A toy puppy's left hind leg is a hollow thigh, shank and paw in two halves, with a motor and gears that drive a wheel in the sole. This is the outer half. Datum: hip axis on the joint plane; x rearward, y up, z outward, in mm.

- Hip post: 4.65 across at (−1.8, 5.7), ending at z −4, bored for an ST2.2 screw.
- Motor: axis (1.8, −5.7), face at z 7.8, nose 6.1 across and 1.6 long.
- Four 2 mm pins stand in the inner half. Positions, tips and gear faces: (5.0, −16.5) 15, 12.3; (9.0, −27.4) 11.5, 9.3; (8.7, −37.1) 6.5, 6.3; (1.6, −49.2) 8.5, 6.3. The second gear, 19 across, laps over part of the third pin.
- Wheel: 2 mm axle at (−3, −64) to z 10; hub to 6.5; gear 18 across, z 3.8 to 6.3; tyre 24 across, to 3.5.
- Inner half's screws: three ST2.2 at (10, 10), (−8.5, −20.5) and (−14, −52.5), reaching z 3.9; each comes through a sleeve that ends on the joint plane with a socket 4.55 across and 1 deep.
- Idler pins carry 24 N; the leg bears a 70 N pull.
- Nothing beyond z 26.
- 100,000 a year, indoors.

This half is the skin that shows and also the outer bearing plate of the gear train. One ABS moulding does both, with 2 mm walls and every boss drawn straight off the joint plane.

Bosses meet the first, second and fourth pins, and stop 0.2 mm above their gears. The third pin has no room for a boss, because a gear laps over part of it. A thin finger beside that gear's teeth ends 0.1 mm above the pin and keeps it from creeping out. A split collar holds the motor's nose against the tooth force, and two posts stand at the motor's face.

The wheel's gear runs in a shroud that is open only at its mesh, so hair and fluff from the floor have a longer way in. The sole's slot leaves 0.4 mm beside the tyre.

A long sleeve reaches 7 mm past the joint and laps the hip post by 3 mm, so the post's screw pulls the leg home. Three further screws from the inner half enter bosses along the leg.

The model, in CadQuery:

```python
"""Hind leg outer left."""

import math
import cadquery as cq


def spot(length, angle):
    return cq.Vector(length * math.cos(math.radians(angle)), length * math.sin(math.radians(angle)), 0)


def heading(a, b):
    return math.degrees(math.atan2(b.y - a.y, b.x - a.x))


def meeting(a, from_a, b, from_b, side):
    """The point at two given distances from a and b."""
    span = (b - a).Length
    return a + spot(from_a, heading(a, b) + side * math.degrees(math.acos((from_a ** 2 + span ** 2 - from_b ** 2) / (2 * from_a * span))))


WALL, THIN = 2, 1.5
DRAFT, SKIN_DRAFT = 0.6, 1.5  # degrees
RELIEF = 0.5  # raised panels and grooves
FIT, PLAY, LEAD_IN = 0.1, 0.2, 0.4
FAR = 65  # beyond every skin
PILOT, CLEARANCE_HOLE, RECESS = 1.75, 2.4, 4.5
BOSS, SLEEVE, SPIGOT, SEAT = 4.4, 7, 1, 1.6
HOCK, HIND_AXLE = cq.Vector(10, -33, 0), cq.Vector(-3, -64, 0)  # from the hip axis
HIND_PARTING = 44
HIP_FACE = 22
LEG_GAP = 0.5
THIGH = [(0, 23), (-16, 16, 16, 16, 12.5, 2.6), (-23, 0, 23, 1, 16, 3), (-20, -15, 24, -12, 16.5, 3.2), (-10, -28, 23, -25, 16, 3.2),
         (-1, -35, 18, -34, 11.5, 2.8), (9, -38)]
SHANK = [(-3, -33, 22, -39, 10, 3), (-9, -42, 18, -49, 11, 3), (-18, -47, 14, -57, 13, 3), (-22, -56, 12.5, -65, 15, 3),
         (-15, -67, 8, -72.5, 13, 3), (-6, -75)]
THIGH_PATCH = [(-17, 21), (-8, 27), (2, 27), (3, 15), (-1, 7), (-8, 9)]
HOCK_R, TOE_HALF, TOE_HIGH = 12.5, 8, 1.2
HIND_TOE = [(-28, -64), (-26, -42), (-11, -46), (-10, -68)]
HIND_SCREWS = [(10, 10, 12), (-8.5, -20.5, 9), (-14, -52.5, 9)]
SOLE_SLOT = 29
TOE_FLAT = (-144, 11)
WHEEL_D = 24
TYRE_Z = (-4.5, 3.5)
PIN_D = 2
PIN_BOSS = 4
WHEEL_AXLE = 20
MODULE = 0.5
SHIFT = 0.4
WHEEL_PINION = 8
BIG = 36
SMALL = 10
IDLER = 28
WHEEL_GEAR = 34
FACE_WIDTH, GEAR_STEP, FIRST_GEAR = 2.5, 3, 2  # the first wheel lies so far off the motor's face
MOTOR_NOSE = (6.1, 1.6)


def centres(pinion, wheel, shift=SHIFT):
    return MODULE * ((pinion + wheel) / 2 + shift)


THIGH_WAY, THIGH_MOTOR_Z = -73, 7.8
THIGH_MOTOR = spot(6, THIGH_WAY)
THIGH_GEARS = [THIGH_MOTOR + spot(centres(WHEEL_PINION, BIG), THIGH_WAY)]
THIGH_GEARS += [THIGH_GEARS[0] + spot(centres(SMALL, BIG), -70)]
THIGH_IDLERS = [THIGH_GEARS[1] + spot(centres(SMALL, IDLER), -92)]
THIGH_IDLERS += [meeting(THIGH_IDLERS[0], centres(IDLER, IDLER, 0), HIND_AXLE, centres(IDLER, WHEEL_GEAR, 0), -1)]
IDLER_Z = THIGH_MOTOR_Z + FIRST_GEAR - 2 * GEAR_STEP
THIGH_PINS = [(15, 14), (11.5, 14), (IDLER_Z + FACE_WIDTH + PLAY, 10), (8.5, 10)]  # upper end and length
CRANK_R = 7
CRANK_REACH = 16.5
LEG_SWING = 2 * math.degrees(math.asin(CRANK_R / CRANK_REACH))
HUB_POST = 5
POST_ORBIT = 6
POST_HIGH, POST_SOCKET = 15.5, 3
HUB_END = LEG_GAP + WALL
THIGH_POST_WAY = THIGH_WAY + 180
BOX_WALL = 1.4
BOX_GAP = 0.4


def spline(knots, rows):
    """The natural cubic spline through rows of numbers."""
    steps = [b - a for a, b in zip(knots, knots[1:])]
    bends = [[0.0] * len(rows[0]) for _ in rows]
    for _ in range(40):
        for k in range(1, len(rows) - 1):
            g, h = steps[k - 1], steps[k]
            bends[k] = [(6 * ((c - b) / h - (b - a) / g) - g * p - h * q) / (2 * (g + h))
                        for a, b, c, p, q in zip(*rows[k - 1:k + 2], bends[k - 1], bends[k + 1])]

    def at(s):
        k = min(max(sum(knot <= s for knot in knots) - 1, 0), len(steps) - 1)
        h, t = steps[k], (s - knots[k]) / steps[k]
        return [a + (b - a) * t - h * h * t * (1 - t) * (p * (2 - t) + q * (1 + t)) / 6
                for a, b, p, q in zip(rows[k], rows[k + 1], bends[k], bends[k + 1])]
    return at


def surface(rows):
    """The point (s along the rows, t from 0 to pi across) of a sculpted body, and the length of s."""
    full = [(*r, *r, 0, 2) if len(r) == 2 else r for r in rows]
    for tip in (0, -1):  # the outline runs through a tip from one side to the other
        if len(rows[tip]) == 2:
            beyond = [(r[2], r[3], r[0], r[1], -r[4], r[5]) for r in (full[3:0:-1] if tip == 0 else full[-2:-5:-1])]
            full = beyond + full if tip == 0 else full + beyond
    knots = [0]
    for a, b in zip(full, full[1:]):
        knots.append(knots[-1] + math.hypot((math.dist(a[:2], b[:2]) + math.dist(a[2:4], b[2:4])) / 2, (a[4] - b[4]) / 2))
    first = 3 * (len(rows[0]) == 2)
    row = spline([k - knots[first] for k in knots], full)

    def point(s, t):
        ax, ay, bx, by, high, n = row(s)
        half, c, r = math.hypot(bx - ax, by - ay) / 2, -math.cos(t), math.sin(t)
        n = max(n, 2)
        size = (abs(c) ** n + abs(r) ** n) ** (-1 / n)
        c, r = c * size * (1 - math.tan(math.radians(SKIN_DRAFT)) * r * size * high / half), r * size
        return cq.Vector((ax + bx + c * (bx - ax)) / 2, (ay + by + c * (by - ay)) / 2, r * high)
    return point, knots[first + len(rows) - 1] - knots[first]


def inward(point, s, t):
    """The unit normal of a sculpted body; it points in or out, depending on the way the rows run."""
    return (point(s + 0.01, t) - point(s - 0.01, t)).cross(point(s, t + 0.002) - point(s, t - 0.002)).normalized()


def body(rows, inset=0.0, sections=22, across=14):
    """The sculpted body above z = 0, inset under its skin, with a skirt below the parting that the piece trims off."""
    point, length = surface(rows)
    sense = -math.copysign(1, inward(point, length / 2, math.pi / 2).z)
    start, end = (1.2 + inset / 3 if len(rows[k]) == 2 else 1.6 * inset for k in (0, -1))
    wires = []
    for k in range(sections + 1):
        s = start + (length - start - end) * k / sections
        turns = [math.pi * j / across for j in range(across + 1)]
        ring = [point(s, t) + inward(point, s, t) * (sense * inset) for t in turns]
        wide = ring[-1] - ring[0]
        drop = cq.Vector(0, 0, -1.5 - inset / 4) - wide.normalized() * 0.04
        ring = [ring[0] + drop, *ring, ring[-1] + cq.Vector(-drop.x, -drop.y, drop.z)]
        if k in (0, sections):  # flat ends, with draft
            out = cq.Vector(wide.y, -wide.x, 0).normalized()
            ahead = point(s + 1, 0) + point(s + 1, math.pi) - point(s, 0) - point(s, math.pi)
            out = out * math.copysign(1, out.dot(ahead) * (1 if k else -1))
            out = (out + cq.Vector(0, 0, 0.03)).normalized()
            if len(rows[-1 if k else 0]) == 2:
                middle = (ring[1] + ring[-2]) * 0.5
            else:
                middle = max(ring, key=out.dot) if inset > 0 else (point(s, 0) + point(s, math.pi)) * 0.5
            ring = [p - out * out.dot(p - middle) for p in ring]
        arch = cq.Edge.makeSpline(ring, parameters=[-0.6, *range(across + 1), across + 0.6])
        wires.append(cq.Wire.assembleEdges([arch, cq.Edge.makeLine(ring[-1], ring[0])]))
    return cq.Solid.makeLoft(wires)


def flat(at, z=0):
    x, y, *_ = at.toTuple() if isinstance(at, cq.Vector) else at
    return cq.Vector(x, y, z)


def post(at, d, root, tip, draft=DRAFT):
    """A boss or core pin from z = root to z = tip, where it is d across."""
    plane, high = cq.Plane(flat(at, root), xDir=(0.8, 0.6, 0), normal=(0, 0, tip - root)), abs(tip - root)
    if draft:
        solid = cq.Solid.makeCone(d / 2 + high * math.tan(math.radians(draft)), d / 2, high)
    else:
        solid = cq.Solid.makeCylinder(d / 2, high)
    return solid.moved(cq.Location(plane))


def rod(at, d, z0, z1):
    return post(at, d, z0, z1, 0)


def rib(a, b, thick, root, tip, draft=DRAFT):
    """A straight wall from a to b that rises from z = root to z = tip, where it has its sizes."""
    a, b, high = flat(a, root), flat(b, root), abs(tip - root)
    along, up = (b - a).normalized(), cq.Vector(0, 0, tip - root).normalized()
    grow, long = high * math.tan(math.radians(draft)), (b - a).Length
    plane = cq.Plane(a - along * grow - along.cross(up) * (thick / 2 + grow), xDir=along, normal=along.cross(up))
    wedge = cq.Solid.makeWedge(long + 2 * grow, high, thick + 2 * grow, grow, grow, long + grow, thick + grow)
    return wedge.moved(cq.Location(plane))


def across(at, angle, half, near, far, root, tip, draft=DRAFT):
    """A wall square to the direction angle, between near and far along it."""
    middle, side = flat(at) + spot((near + far) / 2, angle), spot(half, angle + 90)
    return rib(middle - side, middle + side, far - near, root, tip, draft)


def panel(points, corner=1.0, z0=-1, z1=FAR):
    """A prism on a polygon with round corners."""
    return cq.Workplane("XY", origin=(0, 0, z0)).polyline(points).close().extrude(z1 - z0).edges("|Z").fillet(corner)


def barrel(at, radius, high, edge):
    """A drum on the parting with a round edge."""
    return cq.Workplane(obj=post(at, 2 * radius, -2.5, high, SKIN_DRAFT)).edges(">Z").fillet(edge)


def hollowed(skin, room, inside):
    """A half shell: the skin above the parting less its room, with the bosses and ribs that stand in the room or reach past the parting."""
    below = cq.Workplane("XY", origin=(0, 0, -FAR)).box(400, 400, FAR, centered=(True, True, False))
    core = room.val().cut(*inside).clean()
    shell = skin.cut(below).cut(cq.Workplane(obj=core))
    for feature in inside:
        if feature.BoundingBox().zmin < -0.01:
            shell = shell.union(below.intersect(cq.Workplane(obj=feature)))
    return shell


def boss(at):
    """Takes a screw's thread; its end is a spigot in the other half's sleeve."""
    return post(at, BOSS, FAR, -SPIGOT)


def pilot(at, depth):
    return post(at, PILOT - 2 * depth * math.tan(math.radians(DRAFT)), -SPIGOT - 1, -SPIGOT + depth)


def mouth(at, d, z):
    """The lead-in chamfer of a hole that runs up from z."""
    return post(at, d - 2 * FIT, z, z + LEAD_IN + FIT, 45)


def sleeve_bores(at, tip, socket, socket_d):
    seat, bore = tip + socket + SEAT, socket_d + 1.5 * FIT
    return [post(at, bore, tip - 0.5, tip + socket), rod(at, CLEARANCE_HOLE, tip, seat + 1), post(at, RECESS, FAR, seat),
            mouth(at, bore, tip)]


def gear_room(teeth):
    return MODULE * (teeth + 2) + 2 * BOX_GAP


def post_sleeve(post_way, parting, face):
    """The outer half's sleeve over the hub's post, and its bores."""
    at, tip = spot(POST_ORBIT, post_way), face + HUB_END + POST_HIGH - POST_SOCKET - parting
    return post(at, SLEEVE + 0.2, FAR, tip), sleeve_bores(at, tip, POST_SOCKET, HUB_POST)


def floor_cut(axle, way, reach):
    return across(axle, way, 20, reach, 2 * reach, 25, -1, SKIN_DRAFT)


def sole_slot():
    """The opening through which the tyre, and no more, reaches the floor."""
    tyre = TYRE_Z[1] + BOX_GAP
    return [across(HIND_AXLE, -90 - LEG_SWING / 2, SOLE_SLOT / 2, 3, 20, -3, tyre), post(HIND_AXLE, WHEEL_D + 1, -3, tyre)]


hock = 12.5
shroud, gear_top = gear_room(WHEEL_GEAR) + 2 * BOX_WALL, IDLER_Z + FACE_WIDTH + 2 * PLAY
shank = cq.Workplane(obj=body(SHANK)).union(
    panel(HIND_TOE, z1=TOE_HALF).intersect(cq.Workplane(obj=body(SHANK, -TOE_HIGH))))
skin = (
    cq.Workplane(obj=body(THIGH))
    .union(panel(THIGH_PATCH, 2).intersect(cq.Workplane(obj=body(THIGH, -RELIEF))))
    .union(barrel(HOCK, HOCK_R, hock, 3.5))
    .union(shank)
    .union(barrel(HIND_AXLE, shroud / 2, gear_top + BOX_WALL, 1))
)
room = (
    cq.Workplane(obj=body(THIGH, WALL))
    .union(barrel(HOCK, HOCK_R - WALL, hock - WALL, 3.5 - WALL))
    .union(cq.Workplane(obj=body(SHANK, WALL)))
)
pins = list(zip((*THIGH_GEARS, *THIGH_IDLERS), THIGH_PINS))
wheels = [THIGH_MOTOR_Z + FIRST_GEAR, THIGH_MOTOR_Z + FIRST_GEAR - GEAR_STEP, IDLER_Z, IDLER_Z]
ends = [THIGH_MOTOR + spot(7.5, THIGH_WAY + way * 90) for way in (1, -1)]

tube, cuts = post_sleeve(THIGH_POST_WAY, HIND_PARTING, HIP_FACE)
inside = [tube, *[boss(at) for at in HIND_SCREWS], *[post(at, 3, FAR, THIGH_MOTOR_Z) for at in ends],
          post(HIND_AXLE, BOSS, FAR, gear_top)]
cuts += [*[pilot(at, at[2]) for at in HIND_SCREWS], post(HIND_AXLE, PIN_D, 0, WHEEL_AXLE / 2 + FIT)]
# A collar, open toward the first wheel, holds the motor's nose against the teeth's force.
nose = MOTOR_NOSE[0] + FIT / 2
inside += [post(THIGH_MOTOR, nose + 2 * THIN, FAR, THIGH_MOTOR_Z)
           .cut(post(THIGH_GEARS[0], gear_room(BIG) - 1, 0, FAR))
           .cut(post(THIGH_MOTOR, nose - 2 * (FAR - THIGH_MOTOR_Z) * math.tan(math.radians(DRAFT)), 0, FAR))]
cuts += [mouth(THIGH_MOTOR, nose, THIGH_MOTOR_Z)]
# A shroud shuts the wheel's gear in, but for its mesh.
inside += [post(HIND_AXLE, shroud, FAR, TYRE_Z[1] + BOX_GAP)
           .cut(post(THIGH_IDLERS[1], gear_room(IDLER) - 1, 0, FAR))
           .cut(post(HIND_AXLE, gear_room(WHEEL_GEAR) - 0.2, 0, 20))]
cuts += [post(HIND_AXLE, gear_room(WHEEL_GEAR), -3, gear_top - PLAY)]
# The first idler lies under the wheel before it: a finger beside that wheel's teeth keeps its pin down.
inside += [across(THIGH_IDLERS[0], heading(THIGH_GEARS[1], THIGH_IDLERS[0]), 1.5, PLAY, PLAY + THIN, FAR, THIGH_PINS[2][0] + FIT)]
for k in (0, 1, 3):
    at, (top, _) = pins[k]
    inside += [post(at, PIN_BOSS - 0.1, FAR, wheels[k] + FACE_WIDTH + PLAY)]
    cuts += [rod(at, PIN_D + FIT / 2, 0, top + FIT)]

half = hollowed(skin, room, inside).val()
half = half.cut(*sole_slot(), floor_cut(HIND_AXLE, *TOE_FLAT)).clean()
half = half.cut(*cuts).clean()

result = cq.Workplane(obj=half)
```
